- Belly of a folding toy quadcopter; 100,000 a year.
- Datum: ball centre, Z up, X to the nose; mm.
- Top shell: joint at Z 31.3; its 3.1 mm bosses end at Z 29.4, X ±6, Y ±17; 1.4 x 5 screws from below. Its pin forks, two at each hinge, hang to Z 29.9, 22.7 to 26.9 out and 6.5 to 7.7 either side of the arm's middle.
- Four pins, 1.5 x 16, at Z 31.3, radius 24.4, 45° off X. Knuckles are 9.4 wide. After folding 105°, heel (2.3 from the pin) and arm root stop here, under 5 N at 64.6 from the pin.
- Spring cross: seat Z 22.5, centre screw, legs 8.6 wide toward the pins, their ends turned up as tines against the knuckles, outer faces 22.3 out at the pins' height.
- Battery pack: top at Z 18.4. On axes turned 45°: hooked fingers, outer faces at X ±17.3, 6.4 wide, catching at Z 19.5; 2 mm dowels at (10.6, 10.6) and (-10.6, -10.6); plug 3.3 x 4.8 at (-13.6, 8.1), its socket 5 x 6.5 with mouth at Z 21.4.
- Camera, 8 mm square, looks forward at Z 26 and stands on this part from X 19.2 to 22.8; 3 mm lamps at Z 28.6, Y 7 ahead, Y 5 astern.
- Folded blades reach Z 20.7, 22.1 out.
- Two 0.7 mm motor leads pass under each pin; a 0.8 mm wire aerial stands at X 0, Y 21.6, in the left waist.

The folded blades set the outside: a flat floor at Z 18.4, then a bowl that flares out above them to reach the hinges. Wall and floor are 1.1 mm ABS, injection moulded.

The folded stop is the hard load, 0.32 N·m at one hinge. The knuckle's heel lands on a sill, and under each sill stand two corbels, 1.8 mm thick, whose faces meet the arm's root. So the thin wall is not left to carry it alone.

The spring cross sits on a 9 mm boss, and four pegs in its inner corners stop it turning. Ribs hold its tines back until the knuckles take over. Screw wells open from below and are tied to the wall by ribs.

For the pack there are two hook slots, two dowel holes and a plug hole, the last two kinds flared at the mouth. A collar holds the socket when the pack is pulled off. All of this draws along Z; only the windows for lens and lamps need slides, one ahead and one astern.

CAD program (build123d, mm):

```python
"""Lower body."""

import functools
import math
from build123d import *

def sin(degrees):
    return math.sin(math.radians(degrees))


def cos(degrees):
    return math.cos(math.radians(degrees))


def polar(radius, degrees):
    return radius * cos(degrees), radius * sin(degrees)


BALL_R = 42.5
HEIGHT = 52
NOSE_TURN = 45
HINGE_CIRCLE = 39.7  # from the ball's centre to each hinge
HINGE_FROM_TOP = 38  # degrees down the body's sphere
HINGE_FROM_POD = 67  # degrees down the arm's sphere
FOLD = HINGE_FROM_TOP + HINGE_FROM_POD
SEAM_Z, HINGE_R = polar(HINGE_CIRCLE, HINGE_FROM_TOP)  # the shells part at the height of the hinges
KNUCKLE_Z, KNUCKLE_X = polar(HINGE_CIRCLE, -HINGE_FROM_POD)
ARM_Z = SEAM_Z - KNUCKLE_Z
CENTRE_Z = HEIGHT - BALL_R - ARM_Z  # ball's centre over the floor
ARM_ANGLES = [90 * k - NOSE_TURN for k in range(4)]
DRAFT = 0.7
WALL = 1.0
PILOT_D, CLEAR_D, BOSS_D = 1.1, 1.6, 3.0
PIN_L = 16
PIN_SEAT_D = 1.52
HORN_Y, HORN_W, HORN_H, HORN_T = 6.5, 1.2, 1.4, 1.0  # forks under the prongs hold the pins while the shells close
KNUCKLE_W, KNUCKLE_PLAY = 9.4, 0.2
CAM_FLAT = 2.2
CAM_HEEL = 2.3
WIRE_WAY = 2.2
PRONG_R = 2.6
ROOT_FACE = [(-3, 2.6), (6, 4.2)]  # underside of the thick root, from the pin
HUB_Z, BLADE_DROP = 19.2, 2.6  # top of the hub; the blades lie that far under it
WAIST_R, PRONG_HALF = 23.1, 8.7
NOSE_X = 8
NOSE_R = 18.8
BLISTER_Y, BLISTER_R = 10, 14.4  # the low bulge in the left waist
SHELL_SCREWS = [(x, y) for x in (6, -6) for y in (17, -17)]
BOSS_Z, SPIGOT = 29.4, 1.0
BAY_Z, BOWL_WALL = 18.4, 1.1  # underside of the floor
FLOOR_Z = BAY_Z + BOWL_WALL
BOWL = [(19.8, BAY_Z), (24.15, 23.3), (24.9, 26), (29.3, 30.2)]  # radius and height, from the floor's edge to the flare under the prongs
BOWL_BLENDS = (2, 5, -4)  # the last is hollow
BELLY_R, BELLY_Z, BELLY_BLEND = 14, 22.8, 4  # under the nose
WELL_D, WELL_FLOOR = 3.5, 1.1
CHEEK_T, CHEEK_R = 1.2, 22.75
CORBEL_Y, CORBEL_T, CORBEL_Z, CORBEL_SLOPE = 3.7, 1.8, 26.6, 30  # two under each sill; the foot of their face, and their underside
LENS_HOLE, LAMP_HOLE = 4.2, 2.4
PACK_WALL = 0.95
FOOT_RIM = 0.6
BLADE_ROOM = 2.1
CELL_Z = FOOT_RIM + PACK_WALL - CENTRE_Z
LATCH_W = 6.4
LATCH_T = 1.0
LATCH_TRAVEL = 1.0
DOWELS = [(10.6, 10.6), (-10.6, -10.6)]
DOWEL_D = 2
POWER_AT = (-13.6, 8.1)
POWER_PLUG = (3.3, 4.8)
POWER_SOCKET = (5, 6.5)
POWER_SOCKET_L = 11
LEAF_W = 8.6
LEAF_CORNER = 1
LEAF_Z = 22.5
LEAF_LEAN = 2
LEAF_R = HINGE_R - CAM_FLAT + 0.1  # a tine's outer face, at the height of the pin
LEAF_SEAT_D, LEAF_STOP_Y, LEAF_STOP_Z, LEAF_STOP_PLAY = 9, 2.9, 27.5, 0.2  # ribs hold the tines sprung until the knuckles take over
CAMERA_W = 8
CAMERA_BASE = 3.6
CAMERA_X = 19.2
CAMERA_Z = 26
LAMPS_AT = [(15, 7), (-15, 5)]
LAMP_Z = 28.6
LAMP_L = 5.15
LAMP_NECK = 1.5
BOARD_Z = 32.4


def drafted(sketch, z0, z1, taper=DRAFT):
    """A prism that has the sketch's size at z0 and narrows toward z1."""
    with BuildPart() as prism:
        for face in sketch.faces():
            flat = face if face.normal_at().Z > 0 else -face
            extrude(flat.translate((0, 0, z0)) if z1 > z0 else -flat.translate((0, 0, z0)), amount=abs(z1 - z0), taper=taper)
    return prism.part


def block(x0, x1, y0, y1, z0, z1, taper=DRAFT):
    """A rib or pocket that narrows from z0 toward z1."""
    with BuildSketch() as plan:
        with Locations(((x0 + x1) / 2, (y0 + y1) / 2)):
            Rectangle(abs(x1 - x0), abs(y1 - y0))
    return drafted(plan.sketch, z0, z1, taper)


def post(at, d, z0, z1, taper=DRAFT):
    """A boss or core pin of diameter d at z1 that thickens toward z0."""
    root = d / 2 + abs(z1 - z0) * sin(taper) / cos(taper)
    plane = Plane((*at, z0), z_dir=(0, 0, z1 - z0))
    return Solid.make_cone(root, d / 2, abs(z1 - z0), plane) if taper else Solid.make_cylinder(d / 2, abs(z1 - z0), plane)


def at_arms(shape):
    """A feature of the body, drawn along +X, at each of the four arms."""
    return [shape.rotate(Axis.Z, angle) for angle in ARM_ANGLES]


def both_sides(shape):
    return [shape, shape.rotate(Axis.Z, 180)]


def pocket(at, size, grow, z0, z1, taper=DRAFT):
    """A block round a rectangle of that size, wider by grow on each side at z0."""
    return block(at[0] - size[0] / 2 - grow, at[0] + size[0] / 2 + grow, at[1] - size[1] / 2 - grow, at[1] + size[1] / 2 + grow, z0, z1, taper)


def across(points, width):
    """A profile in the XZ plane, width thick."""
    with BuildPart() as prism:
        with BuildSketch(Plane.XZ):
            with BuildLine():
                Polyline(*points, close=True)
            make_face()
        extrude(amount=width / 2, both=True)
    return prism.part


def hinge_rod(x, z, d, length):
    return Solid.make_cylinder(d / 2, length, Plane((x, -length / 2, z), z_dir=(0, 1, 0)))


def body_plan(inset=0.0):
    """Four hollow waists between four blunt points."""
    tip = Vector(HINGE_R + PRONG_R, PRONG_HALF).rotate(Axis.Z, -NOSE_TURN)
    rise = tip.X - WAIST_R
    waist = (tip.Y**2 + rise**2) / (2 * rise)
    with BuildSketch() as plan:
        side = 2 * (HINGE_R + PRONG_R - inset)
        Rectangle(side, side, rotation=NOSE_TURN)
        with PolarLocations(WAIST_R + waist, 4):
            Circle(waist + inset, mode=Mode.SUBTRACT)
    return plan.sketch


def pin_horns(play=0.0):
    """The top shell's two pin forks at a hinge, wider by play; here they are cut out as notches."""
    return [block(HINGE_R - PIN_SEAT_D / 2 - HORN_T - play, HINGE_R + PRONG_R - 0.1 + 2 * play, side * (HORN_Y - play), side * (HORN_Y + HORN_W + play), SEAM_Z, SEAM_Z - HORN_H - play, 2)
            for side in (1, -1)]


def turned_cup(points, blends, inset, x=0.0):
    """A body of revolution about the upright through x: a flat floor, then these points up to the seam, or a surface that far inside it."""
    line = [Vector(0, BAY_Z), *(Vector(*p) for p in points), Vector(points[-1][0], SEAM_Z + 1)]
    inward = [Vector(a.Y - b.Y, b.X - a.X).normalized() for a, b in zip(line, line[1:])]
    line = [p + (m + n) * (inset / (1 + m.dot(n))) for p, m, n in zip(line, [inward[0], *inward], [*inward, inward[-1]])]
    with BuildPart() as cup:
        with BuildSketch(Plane.XZ.shift_origin((x, 0, 0))) as half:
            Polygon(*line, (0, SEAM_Z + 1), align=None)
            for corner, blend in zip(line[1:], blends):
                fillet(half.vertices().sort_by_distance(corner)[0], abs(blend - inset))
        revolve(axis=Axis((x, 0, 0), (0, 0, 1)))
    return cup.part


@functools.cache
def bowl(inset):
    """The lower body's outside, or a surface that far inside it: a flared bowl, flattened under the waists but for the blister, and the nose's belly."""
    with BuildPart() as outline:
        add(drafted(body_plan(inset), SEAM_Z, BAY_Z - 1))
        add(post((0, BLISTER_Y), 2 * (BLISTER_R - inset) - 0.35, SEAM_Z, BAY_Z - 1))
    with BuildPart() as round_body:
        add(turned_cup(BOWL, BOWL_BLENDS, inset))
        add(outline.part, mode=Mode.INTERSECT)
        add(turned_cup([(BELLY_R, BAY_Z), (NOSE_R - 0.15, BELLY_Z), (NOSE_R, SEAM_Z + 0.5)], (BOWL_BLENDS[0], BELLY_BLEND), inset, NOSE_X))
        split(bisect_by=Plane.XY.offset(SEAM_Z), keep=Keep.BOTTOM)
    return round_body.part


def knuckle_pocket():
    """Room for the knuckle; its floor is the sill on which the folded arm's heel lands."""
    foot, along = Vector(HINGE_R, SEAM_Z) + Vector(*polar(CAM_HEEL + 0.02, -1 - FOLD)), Vector(*polar(1, 89 - FOLD))
    a, b = foot - along * 1.2, foot + along * 6
    with BuildPart() as pocket:
        add(across([(a.X, a.Y), (b.X, b.Y), (b.X, SEAM_Z + 1), (a.X, SEAM_Z + 1)], KNUCKLE_W + 2 * KNUCKLE_PLAY))
        add(block(a.X, b.X, -WIRE_WAY / 2, WIRE_WAY / 2, SEAM_Z, SEAM_Z - 4.2, 0))
    return pocket.part


def sill_corbel(side):
    """Backs the sill from below; the folded arm's root lands on its face as the heel lands on the sill."""
    a, b = (Vector(HINGE_R, SEAM_Z) + Vector(x, z - 0.02).rotate(Axis.Z, -FOLD) for x, z in ROOT_FACE)
    top, foot = (a + (b - a) * ((z - a.Y) / (b.Y - a.Y)) for z in (SEAM_Z, CORBEL_Z))
    root = foot - Vector(*polar(4, CORBEL_SLOPE))
    with BuildPart() as corbel:
        add(across([top, foot, root, (root.X, SEAM_Z)], KNUCKLE_W))
        add(pocket((HINGE_R, side * CORBEL_Y), (12, CORBEL_T), 0, SEAM_Z, FLOOR_Z), mode=Mode.INTERSECT)
    return corbel.part


def lens_bore(length):
    """A cone that widens from inside the nose's wall outward."""
    return Solid.make_cone(LENS_HOLE / 2 - 0.2, LENS_HOLE / 2 - 0.2 + length / 3, length, Plane((NOSE_X + NOSE_R - 1.7, 0, CAMERA_Z), z_dir=(1, 0, 0)))


def lamp_bore(x, y, length):
    """The window before a lamp."""
    ahead = math.copysign(1, x)
    return Solid.make_cone(LAMP_HOLE / 2, LAMP_HOLE / 2 + length / 20, length, Plane((x + ahead * (LAMP_NECK + LAMP_L), y, LAMP_Z), z_dir=(ahead, 0, 0)))


def leaf_stop(side):
    face = LEAF_R + (SEAM_Z - LEAF_STOP_Z) * sin(LEAF_LEAN) + LEAF_STOP_PLAY
    with BuildPart() as rib:
        add(across([(face - 0.06, FLOOR_Z), (face, LEAF_STOP_Z - 0.7), (face + 0.4, LEAF_STOP_Z), (30, LEAF_STOP_Z), (30, FLOOR_Z)], LEAF_W))
        add(pocket((face, side * LEAF_STOP_Y), (12, BOWL_WALL), 0, FLOOR_Z, SEAM_Z, 0.5), mode=Mode.INTERSECT)
    return rib.part


def in_bay(shape):
    """A feature drawn on the battery pack's axes, turned 45° into the body's."""
    return shape.rotate(Axis.Z, ARM_ANGLES[1])


def socket_seat():
    """The battery socket's mouth stands in this collar, which takes the pull when the pack comes off."""
    mouth = BOARD_Z - POWER_SOCKET_L - 0.02
    with BuildPart() as seat:
        add(pocket(POWER_AT, POWER_SOCKET, 1.1, BAY_Z, mouth + 0.8))
        add(pocket(POWER_AT, POWER_SOCKET, 0.3, mouth + 0.8, mouth, 14), mode=Mode.SUBTRACT)
    return seat.part


def lower_fittings():
    """Bosses, ribs and seats that stand in the lower body."""
    gap = KNUCKLE_W / 2 + KNUCKLE_PLAY
    with BuildPart() as fittings:
        add(post((0, 0), LEAF_SEAT_D, BAY_Z, LEAF_Z))
        add(post((0, 0), LEAF_SEAT_D - 2 * WALL - 0.1, LEAF_Z, FLOOR_Z - 0.1), mode=Mode.SUBTRACT)
        add(post((0, 0), BOSS_D + 0.4, BAY_Z, LEAF_Z))
        with PolarLocations((LEAF_W / 2 + LEAF_CORNER) / sin(45), 4):  # pegs in the leaf's corners clock it
            add(post((0, 0), 2 * LEAF_CORNER - 0.25, BAY_Z, LEAF_Z + 2, 1))
        add([post(at, WELL_D + 2 * BOWL_WALL, BAY_Z, BOSS_Z + SPIGOT, 0.5) for at in SHELL_SCREWS])
        add([block(x - 0.6, x + 0.6, y + math.copysign(WELL_D / 2, y), math.copysign(WAIST_R + 4, y), BAY_Z, BOSS_Z, 0.5) for x, y in SHELL_SCREWS])  # ribs tie the wells to the wall
        add(in_bay(socket_seat()))
        for side in (1, -1):
            add(at_arms(block(CHEEK_R - 0.1, 30, side * gap, side * (gap + CHEEK_T + 0.2), BAY_Z, SEAM_Z, 0.5)))
            add(at_arms(leaf_stop(side)))
            add(block(CAMERA_X, CAMERA_X + CAMERA_BASE + 3, side * 2, side * 3.2, BAY_Z, CAMERA_Z - CAMERA_W / 2 - 0.02))  # the camera stands on these
        add(bowl(WALL / 2), mode=Mode.INTERSECT)
    return fittings.part


def latch_face(z):
    """The outer face of a latch's finger."""
    return pack_side(CELL_Z) + (z - CELL_Z) * sin(DRAFT)


def bay_holes():
    """Through the floor: for the pack's latches, its dowels and its plug, the last two with a lead-in."""
    edge = latch_face(FLOOR_Z) + 0.1
    holes = both_sides(block(edge - LATCH_T - LATCH_TRAVEL - 0.1, edge, -LATCH_W / 2 - 0.3, LATCH_W / 2 + 0.3, BAY_Z, FLOOR_Z, 0))
    for at in DOWELS:
        holes += [post(at, DOWEL_D + 0.2, BAY_Z, FLOOR_Z, 0), post(at, DOWEL_D + 0.2, BAY_Z, BAY_Z + 0.3, 45)]
    holes += [pocket(POWER_AT, POWER_PLUG, 0.25, BAY_Z, BOARD_Z - POWER_SOCKET_L, 0), pocket(POWER_AT, POWER_PLUG, 0.75, BAY_Z, BAY_Z + 0.6, 45)]
    return [in_bay(hole) for hole in holes]


@functools.cache
def make_lower_body(windows=True):
    with BuildPart() as body:
        add(bowl(0))
        add([corbel for side in (1, -1) for corbel in at_arms(sill_corbel(side))])
        add(bowl(BOWL_WALL), mode=Mode.SUBTRACT)
        add(lower_fittings())
        for at in SHELL_SCREWS:
            add(post(at, WELL_D, BAY_Z, BOSS_Z - WELL_FLOOR, 0.5), mode=Mode.SUBTRACT)
            add(post(at, CLEAR_D, BAY_Z, BOSS_Z, 0), mode=Mode.SUBTRACT)
            add(post(at, BOSS_D + 0.2, SEAM_Z, BOSS_Z, 6), mode=Mode.SUBTRACT)
        add(post((0, 0), PILOT_D - 0.05, LEAF_Z, BAY_Z, 0.6), mode=Mode.SUBTRACT)
        for hole in bay_holes():
            add(hole, mode=Mode.SUBTRACT)
        add(at_arms(knuckle_pocket()), mode=Mode.SUBTRACT)
        add([notch for one in pin_horns(0.1) for notch in at_arms(one)], mode=Mode.SUBTRACT)
        add(at_arms(hinge_rod(HINGE_R, SEAM_Z, PIN_SEAT_D, PIN_L + 0.4)), mode=Mode.SUBTRACT)
        if windows:  # the mould's slides form these
            add(lens_bore(4), mode=Mode.SUBTRACT)
            add([lamp_bore(x, y, 5) for x, y in LAMPS_AT], mode=Mode.SUBTRACT)
    return body.part


def pack_side(z, inset=0.0):
    """From the centre line to the pack's flats at that height; they run parallel to the folded propellers."""
    return (HUB_Z - BLADE_DROP - BLADE_ROOM - inset - z * cos(FOLD)) / sin(FOLD)


result = make_lower_body()
```
